- Job: closes a small quadcopter from below, houses its battery and supports four swinging arms.
- Datum: body centre, z from the floor.
- Upper shell: seam z 14.1. Its 3.1 mm posts end at z 11.8 on (±15, ±15); screws 1.4 x 5 mm, heads 2.7 x 1.16 mm, pull them down.
- Arm hubs on the same axes: 7.4 mm across, underside z 11.5, mouth 6.2 mm, each with a 4.8 mm beam. They swing 110° from the body's diagonal, anticlockwise from above. A nose on each hub's back reaches 4.2 mm from the axis, up to z 12.1. Two 0.5 mm leads leave each hub toward the body's centre.
- Catches: on that same side of each hub a springy leaf of the upper shell, 3 mm wide with a forked end, hangs down to z 10.7. It stands 3.85 to 4.8 mm from the axis and bends about 0.4 mm further out.
- Battery: 24.5 x 17 x 7 mm, underside z 5.4, may swell 0.5 mm.
- Circuit board: underside z 12.9, supported at (±5.7, ±10.5), where two 0.9 mm pins reach down to z 11.9.
- Four lights at (±8.2, ±10.7) must show below. A 0.8 mm aerial lead hangs out beside the one at (8.2, 10.7).
- At the seam: a 4.4 mm lens at -x; a switch at +y, 6.7 mm wide, down to z 11.5, and over it a charging socket, 4.25 mm wide, from z 13.7 up.
- About 1 W of heat to let out.
- 10 N on an arm, 13.8 mm from its axis, against its stop.
- It should come off without unplugging anything. 100,000 a year.

Moulded black ABS, 0.9 mm thick, drawn along z. Screw holes, vents and light windows point down, and the openings for lens and switch run into the seam, so none needs a slide.

- **Bay:** its floor is at z 4, with the inside at 4.9. That leaves the battery 0.5 mm to swell and the belly 4 mm off the ground. Twenty slots of 4 x 1 mm let air in.
- **Lugs:** one under each arm, top at z 11.4. A ring 6.0 mm across stands 0.8 mm up inside the hub's mouth as a bearing. The post lands on a seat inside the ring, so the screw clamps shell to shell and leaves the arm free.
- **Screw seats:** 1.2 mm deep, which sinks the heads.
- **Leads:** a 3.4 mm groove in each lug, open upward, so the shell drops over leads already in place.
- **Lights:** windows run through floor and bevel and flare by 10°.
- **Board:** four stools support it, with holes for the pins.
- **Pips** under the lugs, one or two, mark the rotor's direction.

The model, in CadQuery:

```python
"""Lower shell."""

import math
import cadquery as cq

PIVOT = 15  # from the middle to each fold axis, in x and in y
CORNERS = (0, 90, 180, 270)  # rear right, front right, front left, rear left
OPEN = 45  # heading of the open arm: on the body's diagonal
SWING = 110  # from open to folded
DRAFT = 1
FINE_DRAFT = 0.55
LEAD_IN = 0.3
PIP_D, PIP_H, PIP_PITCH = 0.8, 0.15, 1.4  # one pip where the rotor turns clockwise from above, two where it turns anticlockwise
WALL = 0.9
SEAM = 14.1
RIM_DRAFT = 2
HUB_END, SKIRT_END = (14.5, -10.3), (15.3, 10.5)  # each side of the rim runs between these: (outward, along)
RIM_SIDES = (((14.6, -4.6), (14, 0), (14.7, 6.2)),  # tail
             ((13.5, -4), (13.5, 4)),  # right
             ((14.2, -3.3), (14.2, 3.3)),  # nose
             ((13, 0),))  # left
HUB_GAP = 0.15  # round the arm's hub
SKIRT_FROM, SKIRT_SPAN = 235, 155
FLANGE_R = 5.5
LENS_HOLE_R = 2.2  # the shells close on the barrel
PORT_W = 4.6  # window for the charging plug and the switch's lever
CAMERA_HOOD_X = 13.7
PORT_NOTCH_Y = 11.8
POST_END = 11.8
PILLAR_X = 5.7
PILLAR_Y = 10.5
PIN_D = 0.9
PIN_PLAY = 0.2
TRAY_Z, TRAY_BEVEL_Z, TRAY_BEVEL = 9.7, 11.6, 1.6
BAY_L, BAY_TOP_L, BAY_W, BAY_Z, BAY_R = 27.2, 28.8, 19.8, 4, 1.3
VENT_L, VENT_W, VENT_PITCH, VENTS, VENT_ROW_PITCH, VENT_ROWS = 4, 1, 2.8, 5, 6.4, 4  # in the bay's floor
LUG_R, LUG_TOP, SKIRT_FOOT = 4.15, 11.4, 11.2
SPIGOT_H, SPIGOT_T = 0.8, 0.9  # second bearing of the arm's hub
LEAD_WAY_W, LEAD_WAY_FROM, LEAD_WAY_TO = 3.4, 1.9, 5.3  # groove under the hub's rim, wider than the leaf and its fork
HEAD_SEAT_D, HEAD_SEAT_Z, SCREW_HOLE_D = 3, 10.9, 1.6
SWITCH_BOX_W, SWITCH_BOX_Z = 10, 10.3
LED_X = 8.2
LIGHT_W, LIGHT_Y, LIGHT_TOP, LIGHT_FLARE = 2.2, 10.3, 11.5, 10  # their windows, which also let air through
STOOL_D = 2.8  # under the circuit board, at PILLAR_X and PILLAR_Y
BEAM_W = 4.8
BEAM_Z = 11.5
HUB_R = 3.7
HUB_BORE_R, HUB_ROOF, RUNNING_PLAY = 3.05, 15.8, 0.1
NOSE_R = 4.2
LENS_X = 15.2
BOARD_Z = 12.9
TRAY_FLOOR = TRAY_Z + WALL
PORT_SILL = SWITCH_BOX_Z + WALL
CAMERA_X = CAMERA_HOOD_X - WALL - 0.1
INWARD = OPEN + 180
AT_CORNERS = [cq.Location((0, 0, 0), (0, 0, 1), corner) * cq.Location((PIVOT, PIVOT, 0)) for corner in CORNERS]


def lean(height, angle=DRAFT):
    """How far a drafted wall moves in over that height."""
    return height * math.tan(math.radians(angle))


def polar(radius, angle):
    return radius * math.cos(math.radians(angle)), radius * math.sin(math.radians(angle))


def turned(point, angle):
    x, y = point
    c, s = polar(1, angle)
    return x * c - y * s, x * s + y * c


def at_corners(part):
    """A part repeated at the four fold axes."""
    return cq.Workplane().newObject([shape.moved(place) for place in AT_CORNERS for shape in part.vals()])


def drafted(outlines, height, angle):
    """Straight-sided outlines extruded up or down, narrowing by the angle or widening if it is negative."""
    solids = []
    for outline in outlines.vals():
        end = outline.offset2D(-lean(abs(height), angle), "intersection")[0]
        solids.append(cq.Solid.makeLoft([outline, end.moved(cq.Location((0, 0, height)))], True))
    return cq.Workplane().newObject(solids)


def drafted_disc(radius, z, height, angle):
    """A disc on the z axis extruded up or down from z, narrowing by the angle or widening if it is negative."""
    end = radius - lean(abs(height), angle)
    return cq.Workplane(obj=cq.Solid.makeCone(radius, end, abs(height), cq.Vector(0, 0, z), cq.Vector(0, 0, height)))


def rim(inset=0):
    """The outline of the seam between the shells."""
    points = [turned(p, corner) for corner, side in zip(CORNERS, RIM_SIDES) for p in (HUB_END, *side, SKIRT_END, (PIVOT, PIVOT))]
    outline = cq.Wire.makePolygon([cq.Vector(*p) for p in points], close=True)
    return outline.offset2D(-inset, "intersection")[0] if inset else outline


def rim_loft(*levels):
    """The seam's outline led through levels of (height, inset)."""
    return cq.Workplane(obj=cq.Solid.makeLoft([rim(inset).moved(cq.Location((0, 0, z))) for z, inset in levels], True))


def ring_sector(profile, start, span):
    """A profile of (radius, height) revolved from a heading through a span."""
    return (
        cq.Workplane("XZ")
        .polyline(profile)
        .close()
        .revolve(span, (0, 0, 0), (0, 1, 0))
        .rotate((0, 0, 0), (0, 0, 1), start)
    )


def arm_room(z, depth):
    """What the four hubs and beams sweep, from a height up or down by depth. Its flat sides are the arms' stops."""
    half, reach, folded = BEAM_W / 2 + 0.02, FLANGE_R + 2, OPEN + SWING
    first, last = cq.Vector(*polar(half, OPEN - 90)), cq.Vector(*polar(half, folded + 90))
    beam = cq.Wire.makePolygon(
        [
            first,
            first + cq.Vector(*polar(reach, OPEN)),
            cq.Vector(*polar(reach, OPEN + SWING / 2)),
            last + cq.Vector(*polar(reach, folded)),
            last,
        ],
        close=True,
    )
    room = drafted_disc(HUB_R + HUB_GAP, z, depth, -FINE_DRAFT)
    room = room.union(drafted(cq.Workplane(obj=beam).translate((0, 0, z)), depth, -FINE_DRAFT))
    return at_corners(room)


def lens_hole():
    return (
        cq.Workplane("YZ", origin=(-LENS_X - 1, 0, 0))
        .moveTo(0, SEAM)
        .circle(LENS_HOLE_R)
        .extrude(LENS_X + 2 - CAMERA_X)
    )


def port_window(z):
    """The window in the right side, from a height to beyond the seam, toward which it widens."""
    outline = (
        cq.Workplane(origin=(0, 0, z))
        .moveTo(0, PORT_NOTCH_Y - 1)
        .rect(PORT_W, PIVOT - PORT_NOTCH_Y + 1, centered=(True, False))
    )
    return drafted(outline, SEAM - z + math.copysign(0.5, SEAM - z), -DRAFT)


def tray(wall):
    """The lower shell's body with the battery bay as a solid; with a wall, the room inside it, which runs on above the seam."""
    top = SEAM + (1 if wall else 0)
    knee, floor = TRAY_BEVEL_Z + wall / 3, TRAY_Z + wall
    mouth, inset = (top, wall + lean(SEAM - top, 2 * RIM_DRAFT)), wall + lean(SEAM - knee, 2 * RIM_DRAFT)
    sections = [
        cq.Workplane(origin=(0, 0, z + wall))
        .rect(length - 2 * BAY_R, BAY_W - 2 * BAY_R - 2 * lean(TRAY_BEVEL_Z - z))
        .offset2D(BAY_R - wall)
        .val()
        for z, length in ((TRAY_BEVEL_Z, BAY_TOP_L), (BAY_Z, BAY_L))
    ]
    bay = cq.Workplane(obj=cq.Solid.makeLoft(sections, True))
    if not wall:
        bay = bay.faces("<Z").edges().fillet(0.7)
    bay = bay.intersect(rim_loft(mouth, (knee, inset), (BAY_Z - 1, inset + lean(knee - BAY_Z + 1, RIM_DRAFT))))  # flush at nose and tail
    switch_box = cq.Workplane(origin=(0, 0, SWITCH_BOX_Z + wall)).rect(
        SWITCH_BOX_W - 2 * wall, RIM_SIDES[1][0][0] - 0.4 - wall, centered=(True, False)
    )
    return (
        rim_loft(mouth, (knee, inset), (floor, inset + TRAY_BEVEL - wall / 2))
        .union(bay)
        .union(drafted(switch_box, BOARD_Z - SWITCH_BOX_Z - wall, -DRAFT))
    )


def tray_room():
    """The room in the lower shell, into whose corners the solid lugs reach."""
    core = drafted_disc(LUG_R - 0.1, LUG_TOP, TRAY_FLOOR - 0.1 - LUG_TOP, -RIM_DRAFT)
    return tray(WALL).cut(at_corners(core))


def lead_ways():
    """Grooves in the lugs, through which the motors' leads pass under the hubs, and the tracks of the hubs' noses in the skirts."""
    outline = (
        cq.Workplane(origin=(0, 0, TRAY_FLOOR))
        .moveTo(LEAD_WAY_FROM, 0)
        .rect(LEAD_WAY_TO - LEAD_WAY_FROM, LEAD_WAY_W, centered=(False, True))
    )
    way = drafted(outline, LUG_TOP + SPIGOT_H + 0.1 - TRAY_FLOOR, -3).rotate((0, 0, 0), (0, 0, 1), INWARD)
    track = NOSE_R + HUB_GAP
    way = way.union(ring_sector([(HUB_R, LUG_TOP), (track, LUG_TOP), (track + lean(SEAM + 1 - LUG_TOP), SEAM + 1), (HUB_R, SEAM + 1)], INWARD, SWING + 14))
    return at_corners(way)


def light_windows():
    """Openings under the four lights, through the tray's floor and bevel; they flare downward."""
    outlines = (
        cq.Workplane(origin=(0, 0, LIGHT_TOP))
        .rarray(2 * LED_X, LIGHT_Y + PIVOT, 2, 2)
        .rect(LIGHT_W - 2 * 0.5, PIVOT - LIGHT_Y - 2 * 0.5)
        .offset2D(0.5)
    )
    return drafted(outlines, TRAY_Z - 0.1 - LIGHT_TOP, -LIGHT_FLARE)


def pips(count):
    """A row of round pips along y, standing on z = 0 and pointing down."""
    pip = cq.Solid.makeCone(PIP_D / 2 - PIP_H, PIP_D / 2 + PIP_H, 2 * PIP_H, cq.Vector(0, 0, -PIP_H))
    return cq.Workplane().rarray(PIP_PITCH, PIP_PITCH, 1, count).eachpoint(lambda place: pip.moved(place))


def lug():
    """The round lug under a fold axis, with its half of the skirt and the neck that floors the leads' groove."""
    part = drafted_disc(LUG_R, LUG_TOP, TRAY_Z - LUG_TOP, RIM_DRAFT).faces("<Z").edges().fillet(0.3)
    neck = cq.Workplane(origin=(0, 0, TRAY_BEVEL_Z)).rect(LEAD_WAY_TO + WALL, LEAD_WAY_W + 2 * WALL, centered=(False, True))
    part = part.union(drafted(neck, TRAY_Z - TRAY_BEVEL_Z, 2 * RIM_DRAFT).rotate((0, 0, 0), (0, 0, 1), INWARD))
    return part.union(ring_sector([(HUB_R, TRAY_FLOOR - 0.3), (LUG_R + 0.4, TRAY_FLOOR - 0.3), (FLANGE_R - 0.05, SKIRT_FOOT), (FLANGE_R, SEAM), (HUB_R, SEAM)], SKIRT_FROM, SKIRT_SPAN))


def spigot():
    """What stands on a lug, inside the arm's hub: its second bearing, and the seat that the screw draws against the post."""
    outer = HUB_BORE_R + lean(HUB_ROOF - BEAM_Z, FINE_DRAFT) - RUNNING_PLAY
    top = LUG_TOP + SPIGOT_H
    return ring_sector([(0, LUG_TOP), (outer, LUG_TOP), (outer, top - LEAD_IN), (outer - 0.2, top), (outer - SPIGOT_T, top), (outer - SPIGOT_T - LEAD_IN, POST_END), (0, POST_END)], 0, 360)


def make_lower_shell():
    vents = (
        cq.Workplane(origin=(0, 0, BAY_Z))
        .rarray(VENT_ROW_PITCH, VENT_PITCH, VENT_ROWS, VENTS)
        .slot2D(VENT_L, VENT_W)
        .extrude(WALL)
    )
    stool = drafted_disc(STOOL_D / 2, BOARD_Z, TRAY_FLOOR - 0.1 - BOARD_Z, -DRAFT).val()
    stools = cq.Workplane().rarray(2 * PILLAR_X, 2 * PILLAR_Y, 2, 2).eachpoint(lambda place: stool.moved(place))
    shell = (
        tray(0)
        .union(at_corners(lug()))
        .cut(tray_room())
        .cut(arm_room(LUG_TOP, SEAM + 1 - LUG_TOP))
        .union(at_corners(spigot()))
        .cut(lead_ways())
        .cut(lens_hole())
        .cut(port_window(PORT_SILL))
        .cut(vents)
        .cut(light_windows())
        .union(stools)
    )
    shell = (
        shell.copyWorkplane(cq.Workplane(origin=(0, 0, BOARD_Z)))
        .rarray(2 * PILLAR_X, 2 * PILLAR_Y, 2, 2)
        .cskHole(PIN_D + PIN_PLAY, PIN_D + 2 * LEAD_IN, 90, BOARD_Z - TRAY_FLOOR - 0.3)
    )
    shell = (
        shell.copyWorkplane(cq.Workplane(cq.Plane((0, 0, TRAY_Z), (1, 0, 0), (0, 0, -1))))
        .rarray(2 * PIVOT, 2 * PIVOT, 2, 2)
        .cboreHole(SCREW_HOLE_D, HEAD_SEAT_D, HEAD_SEAT_Z - TRAY_Z, POST_END - TRAY_Z)
    )
    for place, count in zip(AT_CORNERS, (1, 2, 1, 2)):
        spot = place * cq.Location((0, 0, 0), (0, 0, 1), INWARD) * cq.Location((LUG_R - 1, 0, TRAY_Z))
        shell = shell.union(cq.Workplane().newObject([pip.moved(spot) for pip in pips(count).vals()]))
    return shell


result = make_lower_shell()
```
